Design the frame that holds a 110 g processor under a heatsink until both are clamped down. It goes on by hand, one way round. 100,000 a year; UL 94 V-0; 85 °C.

Datum: centre of the base's underside, z up.

- Base: 108 x 78 x 4.5, corners relieved 2 deep beyond x = ±42, y = ±28.5. Windows 9 x 8 at (47, 33.7) and (-47, -33.7). End notches 5.4 wide, 1.7 deep, at (54, -31.2) and (-54, 31.2). Blind hole 3 x 2.5 at (49, -22). Corners at (54, -39), which marks pin 1, and (-54, 39) cut off by 3.
- Copper block: 70 x 53, 0.3 below the base.
- Package: 76 x 56.5, substrate 1.5 thick with its underside at z = -5.9, R1.2 notches in both long edges at x = 22. Its lid, greased to the block, is 68 x 50 at the top and steps out to 73 x 53.5 at z = -1.6. A screwdriver must reach its lid from the -x end.
- M4 studs: (47, -33.7), (-47, 33.7), (0, ±33.7); the last two have 6.6 nut ends.
- Bolster posts needing 3.2 and 4.0 holes: (47, 33.7) and (-47, -33.7).

Snaps, fences and keys in one piece call for injection moulding. PC-ABS V0 is tough enough to flex and meets the fire rating, to be confirmed at the thinnest latch.

The frame is 1.2 mm thick, stiffened by a ring of 3 mm ribs. Four latches rise through the windows and end notches and catch the base's top by 0.4 mm. At 0.9 mm thick they strain by at most 1.5 x 0.9 x 0.4 / 4.85² = 2.3%. They are easily freed, by about 1.5 N at a tip, which is their weakness.

Four hooks with 0.7 mm barbs hold the package's ends. Each sits on a 10 mm arm, which keeps the strain to 1.4%; straight from the frame it would be 5.9%. Fences stop the package sliding off them, and two small keys fit its notches. The fences' play is 0.05 mm at their roots, but their 1° draft opens it to between 0.11 and 0.13 mm at the substrate, which still leaves the barbs over 0.5 mm of hold.

A 2 mm peg and the unequal post holes fix which way round it goes. A 7 mm slot admits the screwdriver. Windows beside the barbs let a two-plate mould form them without slides.

The part in build123d (millimetres):

```python
"""Carrier. z = 0 is the underside of the base. Four hooks and a ring of fences below hold the LGA 3647 package."""

import math
from collections import namedtuple
from build123d import *

LENGTH = 108
BASE_T, BASE_R, CORNER_CHAMFER = 4.5, 1, 3
DRAFT_IN = 5
CAST_R = 0.5
RELIEF_X = 42
END_NOTCH_Y = 31.2
END_NOTCH_DEPTH = 1.7
POST_WINDOW_L = 9
PEG_AT = (49, -22)
PEG_D = 2
PEG_H = 2
BLOCK_L = 70
BLOCK_W = 53
BLOCK_R = 3
BLOCK_PROUD = 0.3
GREASE_T = 0.1
NUT_X, NUT_Y = 47, 33.7  # to be checked against the bolster plate's drawing
PACKAGE_L, PACKAGE_W, SUBSTRATE_T = 76, 56.5, 1.5
LID_H = 4
KEY_X = 22
KEYS = [(KEY_X, PACKAGE_W / 2), (KEY_X, -PACKAGE_W / 2)]
CARRIER_L, CARRIER_W, CARRIER_T = LENGTH, 77, 1.2
WAIST_L, WAIST_W, END_GAP_W, END_GAP_DEPTH = 70, 72, 36, 3
STUD_GAP_W, STUD_GAP_Y = 11, 29.8
CARRIER_PLAY, FENCE_PLAY, BLOCK_GAP = 0.2, 0.05, 0.5
RIM_T, RIM_H, RIM_Y, PLASTIC_DRAFT, ROOT_R = 1.2, 1.4, 36, 1, 0.35
STUD_HOLE_D, POST_HOLE_DS = 6, (3.2, 4)  # the bolster's unequal posts key the carrier
RIB_X, RIB_Y, RIB_H, RIB_L = 41, PACKAGE_W / 2 + FENCE_PLAY, 3, 100  # a rib round the package, run out to the latches
FENCE_L, FENCE_H, END_FENCE_L, END_FENCE_Y, KEY_W, KEY_DEPTH = 10, 4.5, 6, 8, 1.1, 0.8
PRY_W, PRY_DEPTH = 7, 1.8  # a screwdriver reaches the lid's step here and breaks the grease
BARB_SLOPE, BARB_LAND, LATCH_TIP, TIP_TAPER, LATCH_WINDOW = 0.05, 0.6, 0.9, 0.5, 1.3
LATCH_T, LATCH_BARB, LATCH_REACH = 0.9, 0.4, BASE_T + 0.3  # the frame's edge twists with a latch, which halves its strain
POST_LATCH_W, POST_LATCH_H, END_LATCH_W, END_LATCH_H = 3.5, 9.5, 4.8, 8.5
LUG_T, LUG_W, LUG_H, LUG_OUT, LUG_ANGLE = 1.5, 3, 9, 3.2, 135  # a lug locates it in each post window
HOOK_T, HOOK_BARB, HOOK_W, HOOK_H = 1.3, 0.7, 5, 7.7
HOOK_ARM, HOOK_GAP, BAY_L = 10, 1.5, 10  # each hook is the end of a spring arm that runs in from the rib
HOOK_Y = RIB_Y - HOOK_ARM
HOOK_REACH = BLOCK_PROUD + GREASE_T + LID_H + SUBSTRATE_T + 0.1
CORNER_NUTS = [(NUT_X, -NUT_Y), (-NUT_X, NUT_Y)]
POSTS = [(NUT_X, NUT_Y), (-NUT_X, -NUT_Y)]


def keyed_outline(length, width, cut_corners=1):
    """A rectangle with the pin 1 corner cut off, or that and the one across from it."""
    with BuildSketch(mode=Mode.PRIVATE) as outline:
        Rectangle(length, width)
        across, *others, pin_1 = outline.vertices().sort_by(Axis((0, 0, 0), (1, -1, 0)))
        corners = [pin_1, across, *others]
        chamfer(corners[:cut_corners], CORNER_CHAMFER)
        fillet(corners[cut_corners:], BASE_R)
    return outline.sketch


Catch = namedtuple("Catch", "place width thickness reach barb height")
LATCHES = [Catch(Rot(0, 0, turn) * place, width, LATCH_T, LATCH_REACH, LATCH_BARB, height) for turn in (0, 180) for place, width, height in (
    (Pos(NUT_X + POST_WINDOW_L / 2, NUT_Y), POST_LATCH_W, POST_LATCH_H),
    (Pos(LENGTH / 2 - END_NOTCH_DEPTH, -END_NOTCH_Y) * Rot(0, 0, 180), END_LATCH_W, END_LATCH_H))]
HOOKS = [Catch(Rot(0, 0, turn) * Pos(PACKAGE_L / 2, y) * Rot(0, 180, 0), HOOK_W, HOOK_T, HOOK_REACH, HOOK_BARB, HOOK_H)
         for turn in (0, 180) for y in (-HOOK_Y, HOOK_Y)]


def barbed_post(catch):
    """A post with a barb and a lead-in ramp."""
    _, width, thickness, reach, barb, height = catch
    slope, back = math.tan(math.radians(PLASTIC_DRAFT)), -CARRIER_PLAY - thickness
    rows = [(0, -CARRIER_PLAY, 0), (reach, reach * slope - CARRIER_PLAY, 0), (reach + BARB_SLOPE, barb, 0),
            (reach + BARB_LAND, barb - BARB_LAND * slope, 0), (height, back + height * slope + LATCH_TIP, TIP_TAPER)]
    with BuildPart(mode=Mode.PRIVATE) as post:
        for z, face, taper in rows:
            with BuildSketch(Plane.XY.offset(z)):
                with Locations((face, 0)):
                    Rectangle(face - back - z * slope, width - 2 * (z * slope + taper), align=(Align.MAX, Align.CENTER))
        loft(ruled=True)
    return post.part


def pry_slot():
    with BuildPart(mode=Mode.PRIVATE) as slot:
        with BuildSketch():
            with Locations((-CARRIER_L / 2, 0)):
                Rectangle(CARRIER_L - BLOCK_L, PRY_W)
        extrude(amount=-PRY_DEPTH, taper=DRAFT_IN)
    return slot.part


with BuildPart() as carrier:
    with BuildSketch():
        add(keyed_outline(CARRIER_L, CARRIER_W))
        with GridLocations(0, CARRIER_W, 1, 2):
            Rectangle(WAIST_L, CARRIER_W - WAIST_W, mode=Mode.SUBTRACT)
            RectangleRounded(STUD_GAP_W, CARRIER_W - 2 * STUD_GAP_Y, BASE_R, mode=Mode.SUBTRACT)
        with Locations((-CARRIER_L / 2, 0)):
            RectangleRounded(2 * END_GAP_DEPTH, END_GAP_W, BASE_R, mode=Mode.SUBTRACT)
        RectangleRounded(BLOCK_L + 2 * BLOCK_GAP, BLOCK_W + 2 * BLOCK_GAP, BLOCK_R, mode=Mode.SUBTRACT)
        for place, d in zip(CORNER_NUTS + POSTS, (STUD_HOLE_D, STUD_HOLE_D, *POST_HOLE_DS)):
            with Locations(place):
                Circle(d / 2, mode=Mode.SUBTRACT)
        for x, y in POSTS:  # the window beside a post latch is open to the end
            with Locations((math.copysign(CARRIER_L / 2, x), y)):
                Rectangle(CARRIER_L - 2 * NUT_X - POST_WINDOW_L, POST_LATCH_W, mode=Mode.SUBTRACT)
        bay = HOOK_ARM + HOOK_W / 2 + HOOK_GAP  # each hook's arm swings in a bay
        with GridLocations(2 * RIB_X - BAY_L, 2 * RIB_Y - bay, 2, 2):
            RectangleRounded(BAY_L, bay, ROOT_R, mode=Mode.SUBTRACT)
    extrude(amount=-CARRIER_T)
    with BuildSketch():  # rims under the base's corners
        add(keyed_outline(CARRIER_L, CARRIER_W))
        add(keyed_outline(CARRIER_L - 2 * RIM_T, CARRIER_W - 2 * RIM_T), mode=Mode.SUBTRACT)
        Rectangle(2 * (RELIEF_X + CAST_R), CARRIER_W, mode=Mode.SUBTRACT)
        Rectangle(CARRIER_L, 2 * RIM_Y, mode=Mode.SUBTRACT)
    extrude(amount=RIM_H)
    with BuildSketch():
        with Locations(PEG_AT):
            Circle(PEG_D / 2)
    extrude(amount=PEG_H, taper=PLASTIC_DRAFT)
    with BuildSketch():  # lugs
        for (x, y), turn in zip(POSTS, (0, 180)):
            with Locations((x, y)), PolarLocations(LUG_OUT, 1, LUG_ANGLE + turn):
                Rectangle(LUG_T, LUG_W)
    extrude(amount=LUG_H, taper=PLASTIC_DRAFT)
    fillet(carrier.edges(Select.LAST).group_by(Axis.Z)[0], ROOT_R)
    with BuildSketch() as ribs:  # ribs, and the hooks' arms with a radius at their roots
        with GridLocations(0, 2 * RIB_Y + RIM_T, 1, 2):
            Rectangle(RIB_L, RIM_T)
        with GridLocations(2 * RIB_X + RIM_T, 0, 2, 1):
            Rectangle(RIM_T, 2 * RIB_Y)
        with GridLocations(PACKAGE_L + 2 * CARRIER_PLAY + HOOK_T, RIB_Y + HOOK_Y, 2, 2):
            Rectangle(HOOK_T, HOOK_ARM)
        fillet([v for v in ribs.vertices() if abs(v.X) < RIB_L / 2 and math.isclose(abs(v.Y), RIB_Y)], ROOT_R)
    extrude(amount=-CARRIER_T - RIB_H, taper=PLASTIC_DRAFT)
    with BuildSketch(Plane.XY.offset(-CARRIER_T)):  # fences and keys for the package
        with GridLocations(2 * KEY_X, 2 * RIB_Y + RIM_T, 2, 2):
            Rectangle(FENCE_L, RIM_T)
        with GridLocations(PACKAGE_L + 2 * FENCE_PLAY + RIM_T, 2 * END_FENCE_Y, 2, 2):
            Rectangle(RIM_T, END_FENCE_L)
        with Locations(*KEYS):
            Rectangle(KEY_W, 2 * KEY_DEPTH)
    extrude(amount=-FENCE_H, taper=PLASTIC_DRAFT)
    add([catch.place * barbed_post(catch) for catch in LATCHES + HOOKS])
    for latch in LATCHES:
        with Locations(latch.place * Pos(-CARRIER_PLAY, 0)):  # the mould reaches the barb through a window
            Box(LATCH_WINDOW, latch.width, CARRIER_T, align=(Align.MIN, Align.CENTER, Align.MAX), mode=Mode.SUBTRACT)
        with BuildSketch(Plane(latch.place * Rot(90, 0, 0))):  # a radius at the root
            with Locations((-CARRIER_PLAY - LATCH_T - ROOT_R, ROOT_R)):
                Rectangle(2 * ROOT_R, ROOT_R, align=(Align.MIN, Align.MAX))
                Circle(ROOT_R, mode=Mode.SUBTRACT)
        extrude(amount=latch.width / 2 - ROOT_R, both=True)
    add(pry_slot(), mode=Mode.SUBTRACT)

result = carrier.part
```
